All five digits of a soft prosthetic right hand are hinged to this rigid core. Silicone is then cast round it, 66 x 33 at the wrist.

In mm: wrist face y 0, y toward the fingers, x toward the little finger, z out of the back.

- First joints (x, y; direction): index -24, 115, 1.3° toward the thumb; middle -1, 112.5, 1.8° outward; ring 20, 107, 4.7°; little 39.5, 96.5, 9.5°; thumb -44, 40, 58° to its side, rolled 50° so that its pad faces the fingers. Each bends 75°.
- Hinge blocks begin 4.6 behind the joint: 8 wide, 4.6 long, 4.15 high, of which 1.85 lies palmward of the joint. Little finger: 4 behind, 6 x 3.6 x 3.6, centred. A web as wide as the block and 1.2 thick runs on to the next bone, which begins 1.3 beyond the joint and is cut back 45° on its palm side.
- Tendons, 0.9 thick, 61 N each, enter at z 2.5 and, from thumb to little finger, x -22.5, -14, -2, 12.5, 18.5. They leave 3.4 palmward of the joint (thumb 5). Bend radius: 12 or more inside, 2 or more where they leave.
- Wrist: M4 screws at x ±16, z -9, reaching y 12.2, with collars 7.5 x 1.5.
- 10 a year.

Five curved tendon ways inside one stiff piece call for printing. PLA is stiff enough, and the piece stands on its wrist face so that the fingers' bores run nearly upright.

- An oval base, 62 x 29 mm and 18 mm long, carries four round metacarpals. The thumb's stub, 6 mm in radius at its root, branches off the index metacarpal.
- Each ends in a domed head with a side-opening pocket. The pocket is 0.2 mm lower than the hinge block, which grips until the silicone shuts it in.
- The heads, like the next bones, are cut back 45° on the palm side. Together that leaves 90° for the swing of 75°.
- Bores are 1.5 mm for the 0.9 mm tendon. The thumb's turns about 60° on a 15 mm radius, and round lips of 2 mm radius keep the tendon off sharp edges.
- Square M4 nuts drop into slots from the palm side, because screw threads in PLA would wear.
- Three pockets, 13 mm deep, lighten the base.

The part in build123d (millimetres):

```python
"""Palm."""

import math
from collections import namedtuple
from functools import cache
from build123d import *

Hinge = namedtuple("Hinge", "width block free web relief")
LARGE_HINGE = Hinge(8, 4.6, 9.2, 1.2, 1.6)
SMALL_HINGE = Hinge(6, 3.6, 8, 1.2, 1.6)
LARGE_STIFF_HINGE = LARGE_HINGE._replace(web=2.1, relief=2)
SMALL_STIFF_HINGE = SMALL_HINGE._replace(web=1.8, relief=2)
LARGE, SMALL = (LARGE_HINGE, LARGE_STIFF_HINGE, LARGE_STIFF_HINGE), (SMALL_HINGE, SMALL_STIFF_HINGE, SMALL_STIFF_HINGE)
HINGE_GRIP = 0.2
BONE_GAP = 2.6  # between the ends of two bones
BONE_FLAT = 2.6
BONE_DROP = 1.2  # a bone's axis lies this far to the palm side of the hinges
RELIEF_ANGLE = 45  # the palm side of each bone end is cut back
TENDON_BORE, TENDON_DROP = 1.5, 3.4
BORE_WALL = 0.9  # two beads between that bore and a hinge's pocket, for which the large blocks are flatter on their palm side
THUMB_DROP = 5  # at the thumb's root, where the tendon has to bend the whole ball
LIP_R, LIP_TURN, LIP_WIDTH = 2, 40, 1.1  # each bore ends in a round lip, over which the tendon leaves the bone
LIP_FALL, LIP_RUN = LIP_R * (1 - math.cos(math.radians(LIP_TURN))), LIP_R * math.sin(math.radians(LIP_TURN))
Digit = namedtuple("Digit", "root splay roll lengths hinges head bones shaft mouth")
DIGITS = {
    "Thumb": Digit((-44, 40), -58, 50, (23, 23, 28), LARGE, 8.5, ((7.4, 6.4, 7), (7, 6.2, 6.2), (5.9, 19)), None, 1),
    "Index": Digit((-24, 115), -1.3, 0, (27, 26, 23), LARGE, 9.2, ((7.8, 6.3, 6.8), (6.8, 6.2, 6.5), (6.2, 17)), (-20, 7.5), -1),
    "Middle": Digit((-1, 112.5), 1.8, 0, (28.5, 31, 24.5), LARGE, 8.3, ((7.6, 6.3, 7), (7, 6.2, 6.6), (6.2, 17.5)), (-5.5, 6.3), 1),
    "Ring": Digit((20, 107), 4.7, 0, (27, 25, 22.5), LARGE, 8.6, ((7.8, 6.3, 6.8), (6.8, 6.2, 6.5), (6.2, 16.5)), (9, 7.2), 1),
    "Little": Digit((39.5, 96.5), 9.5, 0, (21.5, 19.5, 21), SMALL, 6.6, ((6.3, 5.7, 6), (6, 5.6, 5.7), (5.5, 15)), (22.5, 5.3), 1),
}
FINGERS = ("Index", "Middle", "Ring", "Little")
HEAD_LENGTH, NECK = 7.5, 14  # a metacarpal's head is widest, and meets its shaft, this far behind the hinge
STUB_LENGTH, STUB_R = 26, 6  # the thumb's stub, back to the index metacarpal


def drop(name, k):
    """From hinge k of a digit to the middle of the tendon's bore."""
    return THUMB_DROP if (name, k) == ("Thumb", 0) else TENDON_DROP


def lip_at(name, k):
    """From hinge k to where the lips of the bores begin."""
    return BONE_GAP / 2 + drop(name, k) + TENDON_BORE / 2 + LIP_FALL - DIGITS[name].hinges[k].relief + LIP_RUN


Oval = namedtuple("Oval", "half top bottom sag corner")  # arched above and below, with round corners
BASE, BASE_LENGTH, BASE_EDGE = Oval(31, 14.6, -14.6, 2.6, 12.5), 18, 2.5
BASE_POCKETS = [(-10.5, 8.5, 19, 6), (10.5, 8.5, 19, 6), (0, -6.5, 18, 10)]  # x, z, width, height; they lighten the base
BASE_POCKET_DEPTH = 13
LEAD_IN = 0.5  # chamfer at the mouths of the tendon bores
WRIST_SCREWS = [(-16, -9), (16, -9)]
WRIST_NUT_Y, WRIST_NUT = 8.4, (4, 7, 3.2)  # DIN 557 M4: thread, side, height
PILOT_D, PILOT_L = 7.5, 1.5  # a collar round each wrist screw centres the palm on the wrist
EXIT_Z = 2.5  # the tendons leave the wrist at this height
EXIT_X = {"Thumb": -22.5, "Index": -14, "Middle": -2, "Ring": 12.5, "Little": 18.5}
THUMB_BEND = 15
PLAY = 0.3
SEAT_PLAY = 0.4
M4_CLEAR = 4.5


def ray(name, along=0, rolled=True):
    """The frame on a digit's hinge line, so far beyond its first hinge: y along it, z out of its back."""
    d = DIGITS[name]
    return Pos(*d.root) * Rot(0, 0, -d.splay) * Pos(0, along, 0) * Rot(0, -d.roll * rolled, 0)


def across(y):
    """The plane square to the arm at y, with x and z as they are; it faces the elbow."""
    return Plane.XZ.offset(-y)


def oval(o, y, inset=0):
    with BuildSketch(across(y)) as sketch:
        half, top, bottom = o.half - inset, o.top - inset, o.bottom + inset
        sag = o.sag * half / o.half
        with BuildLine():
            ThreePointArc((half, top - sag), (0, top), (-half, top - sag))
            Line((-half, top - sag), (-half, bottom + sag))
            ThreePointArc((-half, bottom + sag), (0, bottom), (half, bottom + sag))
            Line((half, bottom + sag), (half, top - sag))
        make_face()
        fillet(sketch.vertices(), o.corner - inset)
    return sketch.sketch


def pockets(rows, y):
    """Rounded pockets across the arm at y, from rows of x, z, width and height."""
    with BuildSketch(across(y)) as sketch:
        for x, z, width, height in rows:
            with Locations((x, z)):
                RectangleRounded(width, height, 2)
    return sketch.sketch


def block(x, y, z):
    """A box between two values on each axis."""
    x, y, z = sorted(x), sorted(y), sorted(z)
    return Solid.make_box(x[1] - x[0], y[1] - y[0], z[1] - z[0], Plane((x[0], y[0], z[0])))


def rod(d, a, b):
    a, b = Vector(a), Vector(b)
    return Solid.make_cylinder(d / 2, (b - a).length, Plane(a, z_dir=b - a))


def funnel(d, at, way):
    """The lead-in at the mouth of a hole that runs from a point along way."""
    return Solid.make_cone(d / 2 + LEAD_IN, d / 2, LEAD_IN, Plane(at, z_dir=way))


def bent(points):
    """A path through (point, bend radius), straight between round bends."""
    spots, edges = [Vector(p) for p, _ in points], []
    last = spots[0]
    for before, corner, after, (_, radius) in zip(spots, spots[1:], spots[2:], points[1:]):
        back, on = (before - corner).normalized(), (after - corner).normalized()
        half = math.radians(back.get_angle(on)) / 2
        start, end = (corner + way * (radius / math.tan(half)) for way in (back, on))
        crown = corner + (back + on).normalized() * (radius / math.sin(half) - radius)
        edges += [Edge.make_line(last, start), Edge.make_three_point_arc(start, crown, end)]
        last = end
    return Wire([*edges, Edge.make_line(last, spots[-1])])


def strand(d, path):
    with BuildPart() as wire:
        with BuildSketch(Plane(path @ 0, z_dir=path % 0)):
            Circle(d / 2)
        sweep(path=path)
    return wire.part


def dumbbell(h, grip=0):
    """A hinge seen from the side or, less the grip, its two pockets."""
    back = h.block / 2
    palm = min(back, TENDON_DROP - TENDON_BORE / 2 - BORE_WALL + HINGE_GRIP / 2)
    with BuildSketch(Plane.YZ) as sketch:
        Rectangle(h.free, h.web)
        with Locations((0, (back - palm) / 2)):
            with GridLocations(h.free + h.block, 0, 2, 1):
                Rectangle(h.block, back + palm - grip)
    return sketch.sketch


@cache
def joint_cut(h, mouth, reach=12):
    """What a joint takes out of a bone's end: the relief on the palm side, and the pocket, open toward x = mouth."""
    back = BONE_GAP / 2 + reach / math.tan(math.radians(RELIEF_ANGLE))
    with BuildPart() as cut:
        with BuildSketch(Plane.YZ):
            Polygon((-back, -h.relief - reach), (back, -h.relief - reach), (BONE_GAP / 2, -h.relief), (-BONE_GAP / 2, -h.relief), align=None)
        extrude(amount=reach, both=True)
        extrude(dumbbell(h, HINGE_GRIP).moved(Pos(-mouth * h.width / 2, 0, 0)), amount=h.width / 2 + reach, dir=(mouth, 0, 0))
    return cut.part


def turned_bone(points, ways):
    """A round bone along y: a spline through (radius, y) that runs the given ways, with flat ends."""
    with BuildPart() as bone:
        with BuildSketch(Plane.XY.offset(-BONE_DROP)):
            with BuildLine():
                for a, b, start, end in zip(points, points[1:], ways, ways[1:]):
                    Spline(a, b, tangents=(start, end), tangent_scalars=(1, 1))
                Polyline(points[-1], (0, points[-1][1]), (0, points[0][1]), points[0])
            make_face()
        revolve(axis=Axis((0, 0, -BONE_DROP), (0, 1, 0)))
    return bone.part.rotate(Axis((0, 0, -BONE_DROP), (0, 1, 0)), -90)


ALONG = (0, 1)
IN = (-1, 0.15)


@cache
def bore_lips(name, k, side):
    """What rounds the palm side of a bore's mouth at hinge k: side = 1 on the bone beyond it, -1 on the one before it."""
    middle, lip, turn = -drop(name, k), lip_at(name, k), math.radians(LIP_TURN)
    start, end = (side * lip, middle - TENDON_BORE / 2), (side * (lip - LIP_RUN), middle - TENDON_BORE / 2 - LIP_FALL)
    out = (end[0] - side * math.cos(turn), end[1] - math.sin(turn))
    with BuildPart() as cut:
        with BuildSketch(Plane.YZ):
            with BuildLine():
                TangentArc(start, end, tangent=(-side, 0))
                Polyline(end, out, (out[0], middle), (start[0], middle), start)
            make_face()
        extrude(amount=LIP_WIDTH / 2, both=True)
    return cut.part


def tendon_way(name):
    """(Point, bend radius) along a tendon's bore, from the cuff to the digit's first hinge."""
    on_ray = lambda y: (ray(name) * Pos(0, y, -drop(name, 0))).position
    leave = Vector(EXIT_X[name], 0, EXIT_Z)
    if name == "Thumb":
        return [(leave, 0), (on_ray(-STUB_LENGTH + 2), THUMB_BEND), (on_ray(0), 0)]
    return [(leave, 0), (on_ray(-NECK), 10 * THUMB_BEND / 3), (on_ray(0), 0)]


def round_head(name):
    """The domed head of a metacarpal, or the thumb's stub, in the frame of the digit's first hinge."""
    d = DIGITS[name]
    start = (d.shaft[1] + 0.4, -NECK) if d.shaft else (STUB_R, -STUB_LENGTH)
    return turned_bone([start, (d.head, -HEAD_LENGTH), (BONE_FLAT, -BONE_GAP / 2)], [(0.15, 1), ALONG, IN])


def metacarpal_head(name):
    with BuildPart() as head:
        add(round_head(name))
        add(joint_cut(DIGITS[name].hinges[0], DIGITS[name].mouth), mode=Mode.SUBTRACT)
    return head.part.moved(ray(name))


def metacarpal_shaft(name):
    x, radius = DIGITS[name].shaft
    return rod(2 * radius, (x, BASE_LENGTH - 3, 0), (ray(name) * Pos(0, 1 - NECK, -BONE_DROP)).position)


@cache
def solid_palm():
    """Base, metacarpals and thumb stub, before bores and nut slots."""
    with BuildPart() as palm:
        extrude(oval(BASE, 0), amount=BASE_LENGTH, dir=(0, 1, 0))
        fillet(palm.edges().group_by(Axis.Y)[-1], BASE_EDGE)
        for name in FINGERS:
            add(metacarpal_shaft(name))
        for name in DIGITS:
            add(metacarpal_head(name))
    return palm.part


@cache
def make_palm():
    _, side, height = WRIST_NUT
    with BuildPart() as palm:
        add(solid_palm())
        for name in DIGITS:
            way = tendon_way(name)
            add(strand(TENDON_BORE, bent([(way[0][0] - (way[1][0] - way[0][0]).normalized(), 0), *way[1:]])), mode=Mode.SUBTRACT)
            add(funnel(TENDON_BORE, way[0][0], (0, 1, 0)), mode=Mode.SUBTRACT)
            add(bore_lips(name, 0, -1).moved(ray(name)), mode=Mode.SUBTRACT)
        extrude(pockets(BASE_POCKETS, 0), amount=-BASE_POCKET_DEPTH, mode=Mode.SUBTRACT)
        for x, z in WRIST_SCREWS:
            with Locations(across(0)):
                with Locations((x, z)):
                    CounterBoreHole(M4_CLEAR / 2, PILOT_D / 2 + SEAT_PLAY / 2, PILOT_L + PLAY, WRIST_NUT_Y + height + 3)
            add(block((x - side / 2 - PLAY, x + side / 2 + PLAY), (WRIST_NUT_Y, WRIST_NUT_Y + height + 2 * PLAY), (BASE.bottom, z + side / 2 + PLAY)), mode=Mode.SUBTRACT)
    return palm.part


result = make_palm()
```
